Heights count from the front face of a stepper motor's steel stator stack. This part holds the front bearing (40 mm outside, 12 mm wide, from 3.5 to 15.5 mm up) true to the stack's 49 mm bore, because rotor and stator are only 0.1 mm apart; the rotor starts 3.5 mm inside the bore. At 20.5 mm it meets the machine: a 73.025 mm pilot, 1.5 mm high, and M5 screws on a 69.6 mm square, driven from the motor's side, all within 87 mm square. Four M4 screws clamp it to the stack, one near each edge, 24 mm off centre and 38 mm out; their heads, 8 mm across and 3.1 high, must clear the machine. Insulated wiring fills an eight-sided ring from 26 to 38.7 mm off the axis, 12.3 mm high. The bearing brings 590 N across and up to 1,440 N along the axis, either way. We need 5,000 a year.

The air gap decides the shape: one hub carries both the bearing seat and a 48.99 mm spigot, turned from the same side and held within 0.02 mm of each other. The spigot enters the bore by 2.5 mm and stays 1 mm off the rotor.

At 5,000 a year I die cast it in A380, with 1° of draft outside, 2.3° in the cored room and 0.5 mm of stock on turned faces. A 35 mm bore in front of the seat leaves a lip that takes thrust toward the machine; a groove of 42.5 × 1.85 mm takes a retaining ring for the other way. Eight ribs, 4 mm high, stiffen the floor between hub and wall, which is 4.5 mm thick under the pilot and 3 mm outside it.

The flange is 8.4 mm thick, and behind it the corners are cut back for the M5 heads. Notches 3.6 mm deep sink the M4 heads by 0.5 mm. An R3 cove inside leaves about 1.3 mm of metal behind each notch, the thinnest spot.

The model, in CadQuery:

```python
"""Front bell."""

from math import cos, radians, tan

import cadquery as cq

SIDE = 85.9
FLAT = 56  # width of each flat, between the corner channels
CORNER_R = 4
CHANNEL_R = 7
FRONT_LEN = 20.5
FLANGE = 8.4
BOLT_SQUARE = 69.6
BOLT_HOLE = 5.5
PILOT_D = 73.025
PILOT_H = 1.5
SEAL_BORE = 35  # seat of the optional shaft seal
RELIEF_D = 44
RELIEF_DEPTH = 0.8
TIE_ACROSS = 24
TIE_OUT = 38
TIE_HOLE = 4.3
NOTCH_W = 8.5
NOTCH_DEPTH = 3.6
DRAFT = 1  # on the outer walls
CORE_DRAFT, PIN_DRAFT = 2.3, 1.5
STOCK = 0.5  # on machined faces
LEAD_IN = 0.4
EAR_BLEND = 1.5  # where the flange's ears meet the corner channels
POCKET, POCKET_R = 39.6, 4  # axis to the walls of the eight-sided room for the end turns
FRONT_WALL = 3
SPIGOT_LEN = 2.5  # centres each bell in the stator bore
SPIGOT_PLAY = 0.01  # at the least
SPIGOT_RELIEF = 0.4  # the spigot runs on past the stack face, so that its root radius clears the bore's sharp edge
CAST_FILLET = 1
FRONT_COVE = 3  # between the front bell's floor and wall, behind the notches for the screw heads
RIB_W, RIB_H, RIB_DRAFT = 2.5, 4, 5  # from the front hub to the wall
SAVER_AT = (23.3, 38.2)  # cored holes in the lobes that carry no tie screw
SAVER_D = 4.6
FRONT_SAVER_DEPTH = 15
BEARING_OD = 40
BEARING_W = 12
HOUSING_D = BEARING_OD + 0.01  # H7
FRONT_BEARING_AT = 5  # behind the mounting face
RING_GROOVE_D = 42.5
RING_GROOVE_W = 1.85
BORE = 49
POLES = 8
POLE_PITCH = 360 / POLES
QUARTERS = (0, 90, 180, 270)


def slope(length, angle):
    return length * tan(radians(angle))


def quarter_places(x, y):
    """A place and its quarter turns about z."""
    return [cq.Location((0, 0, 0), (0, 0, 1), a) * cq.Location((x, y, 0)) for a in QUARTERS]


def tie_places():
    """The four tie screws, seen from the shaft end."""
    return quarter_places(-TIE_ACROSS, TIE_OUT)


def saver_places():
    return quarter_places(*SAVER_AT)


def bolt_places():
    return quarter_places(BOLT_SQUARE / 2, BOLT_SQUARE / 2)


def frame_outline(inset=0):
    """The square with its four corner channels."""
    side, flat = SIDE - 2 * inset, FLAT - 2 * inset
    inner = FLAT / 2 + 1
    return (
        cq.Sketch()
        .rect(side, flat)
        .rect(flat, side)
        .clean()
        .vertices(cq.selectors.BoxSelector((-inner, -inner, -1), (inner, inner, 1)))
        .fillet(CHANNEL_R + inset)
        .reset()
        .vertices("<X or >X or <Y or >Y")
        .fillet(CORNER_R - inset)
        .reset()
    )


def octagon(apothem, corner_r):
    return (
        cq.Sketch()
        .regularPolygon(apothem / cos(radians(POLE_PITCH / 2)), POLES, POLE_PITCH / 2)
        .vertices()
        .fillet(corner_r)
        .reset()
    )


def cone(d, z0, z1, angle, places=((0, 0),)):
    """A round feature that is d across at z0 and narrows toward z1 by its draft."""
    length = abs(z1 - z0)
    wide, narrow = d / 2, d / 2 - slope(length, angle)
    direction = cq.Vector(0, 0, 1 if z1 > z0 else -1)
    feature = cq.Solid.makeCone(wide, narrow, length, cq.Vector(0, 0, z0), direction)
    return cq.Workplane("XY").pushPoints(places).eachpoint(lambda loc: feature.moved(loc))


def ring_of(profile):
    """A profile of (radius, z) corners, turned about z."""
    return cq.Workplane("XZ").polyline(profile).close().revolve(360, (0, 0, 0), (0, 1, 0))


SPIGOT_D = BORE - SPIGOT_PLAY
HUB_END = -SPIGOT_LEN - STOCK
HUB_D = SPIGOT_D + STOCK
HUB_CLEAR_D = HUB_D + 2
FLANGE_BACK = FRONT_LEN - FLANGE
PILOT_FACE = FRONT_LEN + PILOT_H
FRONT_SHOULDER = FRONT_LEN - FRONT_BEARING_AT
RING_FACE = FRONT_SHOULDER - BEARING_W


def hub(root):
    """The outside of the bearing hub as cast, from that height to its end."""
    return cone(HUB_D + 2 * slope(root - HUB_END, CORE_DRAFT), root, HUB_END, CORE_DRAFT)


def end_turn_room(floor, cove=CAST_FILLET):
    """The cored room between a bell's wall and its bearing hub."""
    return (
        cq.Workplane("XY", origin=(0, 0, -STOCK))
        .placeSketch(octagon(POCKET, POCKET_R))
        .extrude(floor + STOCK, taper=CORE_DRAFT)
        .faces(">Z")
        .edges()
        .fillet(cove)
        .cut(hub(floor))
        .faces(">Z")
        .edges(cq.selectors.RadiusNthSelector(-1))
        .fillet(CAST_FILLET)
    )


def seat_core(floor):
    return cone(HOUSING_D - STOCK, HUB_END, floor - STOCK, PIN_DRAFT).edges(">Z").fillet(CAST_FILLET)


def hub_cuts():
    """What the lathe takes off the stack face, the spigot and the hub's end."""
    r, bore = SPIGOT_D / 2, HOUSING_D / 2
    return ring_of([
        (bore + LEAD_IN, -SPIGOT_LEN), (r - LEAD_IN, -SPIGOT_LEN), (r, LEAD_IN - SPIGOT_LEN), (r, SPIGOT_RELIEF), (HUB_CLEAR_D / 2, SPIGOT_RELIEF), (HUB_CLEAR_D / 2, 0),
        (SIDE, 0), (SIDE, HUB_END - 1), (0, HUB_END - 1), (0, LEAD_IN - SPIGOT_LEN), (bore, LEAD_IN - SPIGOT_LEN),
    ])


def front_bell_cores():
    """What the die's ejector half forms inside the front bell."""
    floor = FRONT_LEN - FRONT_WALL
    ribs = (
        cq.Workplane("XY", origin=(0, 0, floor))
        .polarArray(BEARING_OD / 2 + SIDE / 4, POLE_PITCH / 2, 360, POLES)
        .rect(SIDE / 2, RIB_W)
        .extrude(-RIB_H, taper=RIB_DRAFT)
    )
    room = end_turn_room(floor, FRONT_COVE).cut(ribs)
    savers = cone(SAVER_D, -STOCK, FRONT_SAVER_DEPTH, PIN_DRAFT, saver_places())
    ties = cone(TIE_HOLE - 0.3, -STOCK, FRONT_LEN - NOTCH_DEPTH, PIN_DRAFT, tie_places())
    return [room, seat_core(FRONT_SHOULDER), savers, ties]


def front_body():
    """The front bell behind its flange."""
    length = FLANGE_BACK + STOCK
    end = frame_outline(slope(length, DRAFT)).moved(cq.Location((0, 0, -length)))
    return cq.Workplane("XY", origin=(0, 0, FLANGE_BACK)).placeSketch(frame_outline(), end).loft()


def ear_blends():
    """Under the flange's four ears; they run out just inside its edges."""
    back = cq.Workplane("XY", origin=(0, 0, FLANGE_BACK))
    blends = front_body().union(back.circle(SIDE).extrude(1))
    underside = blends.faces("|Z").faces(">Z[1]").val()
    blends = blends.newObject(underside.innerWires()[0].Edges()).fillet(EAR_BLEND)
    limits = (
        cq.Workplane("XY", origin=(0, 0, FLANGE_BACK))
        .rect(SIDE - LEAD_IN, SIDE - LEAD_IN)
        .extrude(-FLANGE_BACK - STOCK, taper=DRAFT)
    )
    return blends.intersect(limits)


def notches():
    """Notches for the screw heads, open to the edge"""
    depth = NOTCH_DEPTH + STOCK
    spread = 2 * slope(depth, CORE_DRAFT)
    notch = (
        cq.Workplane("XY", origin=(0, NOTCH_W / 2, FRONT_LEN - NOTCH_DEPTH))
        .slot2D(2 * NOTCH_W, NOTCH_W, 90)
        .workplane(offset=depth)
        .slot2D(2 * NOTCH_W + spread, NOTCH_W + spread, 90)
        .loft()
        .val()
    )
    return cq.Workplane("XY").pushPoints(tie_places()).eachpoint(lambda loc: notch.moved(loc))


def front_bell_casting():
    top = FRONT_LEN + STOCK
    casting = (
        cq.Workplane("XY", origin=(0, 0, FLANGE_BACK))
        .placeSketch(cq.Sketch().rect(SIDE, SIDE).vertices().fillet(CORNER_R).reset())
        .extrude(FLANGE + STOCK, taper=DRAFT)
        .union(front_body())
        .union(ear_blends())
        .union(cone(PILOT_D + 3 * STOCK, top, PILOT_FACE + STOCK, 5))
        .union(hub(-STOCK))
    )
    for core in front_bell_cores():
        casting = casting.cut(core)
    return (
        casting
        .cut(cone(SEAL_BORE - STOCK, PILOT_FACE + STOCK, FRONT_SHOULDER - STOCK, CORE_DRAFT))
        .cut(notches())
        .cut(cone(BOLT_HOLE - 0.3, top, FLANGE_BACK, PIN_DRAFT, bolt_places()))
    )


def drilled(d, places):
    """Straight holes right through the bell."""
    return (
        cq.Workplane("XY", origin=(0, 0, HUB_END - 1))
        .pushPoints(places)
        .circle(d / 2)
        .extrude(PILOT_FACE - HUB_END + 2)
    )


bore, groove, seal, pilot = HOUSING_D / 2, RING_GROOVE_D / 2, SEAL_BORE / 2, PILOT_D / 2
relief = PILOT_FACE - RELIEF_DEPTH
# Bearing seat with its ring groove, seal bore, relief, pilot and mounting face
front_cuts = ring_of([
    (0, HUB_END), (bore, HUB_END), (bore, RING_FACE - RING_GROOVE_W), (groove, RING_FACE - RING_GROOVE_W), (groove, RING_FACE), (bore, RING_FACE),
    (bore, FRONT_SHOULDER), (seal, FRONT_SHOULDER), (seal, relief - LEAD_IN), (seal + LEAD_IN, relief), (RELIEF_D / 2 - RELIEF_DEPTH, relief),
    (RELIEF_D / 2, PILOT_FACE), (pilot - LEAD_IN, PILOT_FACE), (pilot, PILOT_FACE - LEAD_IN), (pilot, FRONT_LEN), (SIDE, FRONT_LEN),
    (SIDE, PILOT_FACE + 2), (0, PILOT_FACE + 2),
])

result = (
    front_bell_casting()
    .cut(hub_cuts())
    .cut(front_cuts)
    .cut(drilled(BOLT_HOLE, bolt_places()))
    .cut(drilled(TIE_HOLE, tie_places()))
)
```
